Design the outer sleeve of a microphone's lower body. Heights are from its lower end, angles from +X.

- It is trapped between a 57 mm end ring, with a 52.6 mm spigot 2.5 mm high, and a 57 mm head at height 65.5. The clamping force is 500 N.
- It slides on from below over a 52.6 mm deck. A pip on the deck, 2.6 mm wide and centred 26 mm out at 90°, sets its direction; the pip's underside ends at height 55.
- Three 2.2 mm levers pass through it, centred 1.7 mm below the top, at 60°, 180° and 300°. They move ±1.25, ±2 and ±1.25 mm sideways.
- An earthing leaf presses on the inside at 0°, about 34 mm up.
- Users handle it daily. Mass: 80 g at most.
- 20,000 a year.

Clamping is no problem: 500 N on the notched top face, about 225 mm², is 2.2 MPa. Mass decides the material. In aluminium 6061-T6 the sleeve weighs about 61 g; in steel it would be near 180 g.

I turn it from tube. The 53 mm bore leaves 0.2 mm all round the deck and the spigot. Three notches, 3.3 mm deep, are milled into the top edge, so the sleeve can slide up past levers that are already fitted. They are 6 mm wide, and 7.5 mm for the longer stroke, which leaves 0.65 mm beside each lever at the ends of its travel.

A groove of 1.5 mm radius runs 11.5 mm down the bore from the top and takes the pip. It ends 1 mm below the pip and leaves 1 mm of the 2 mm wall.

The outside is painted; bore and end faces stay bare for the earth contact. Both outer edges have a 0.5 mm chamfer.

CAD program (OpenSCAD, mm):

```openscad
// Sleeve.

$fn = 192;

MIC_R = 28.5;
SLEEVE_Z = 19.5;
SEAM_Z = 85;
SLEEVE_H = SEAM_Z - SLEEVE_Z;
NOTCH_H = 3.3;
SLEEVE_EDGE = 0.5;
SLEEVE_BORE = 26.5;
PIP_AT = 26;
PIP_R = 1.5;
PIP_GROOVE_H = 11.5;
// angle, stroke
SWITCHES = [
    [300, 2.5],  // pad
    [60, 2.5],   // low cut
    [180, 4],    // pattern
];
NOTCH_ROOM = 3.5;
eps = 0.01;

module sleeve() {
    rotate_extrude()
        polygon([
            [SLEEVE_BORE, 0],
            [MIC_R - SLEEVE_EDGE, 0],
            [MIC_R, SLEEVE_EDGE],
            [MIC_R, SLEEVE_H - SLEEVE_EDGE],
            [MIC_R - SLEEVE_EDGE, SLEEVE_H],
            [SLEEVE_BORE, SLEEVE_H],
        ]);
}

module notch(angle, stroke) {
    rotate([0, 0, angle])
        translate([MIC_R, 0, SLEEVE_H])
            cube([8, stroke + NOTCH_ROOM, 2 * NOTCH_H], center = true);
}

module pip_groove() {
    translate([0, PIP_AT, SLEEVE_H - PIP_GROOVE_H])
        cylinder(r = PIP_R, h = PIP_GROOVE_H + eps);
}

difference() {
    sleeve();
    for (s = SWITCHES)
        notch(s[0], s[1]);
    pip_groove();
}
```
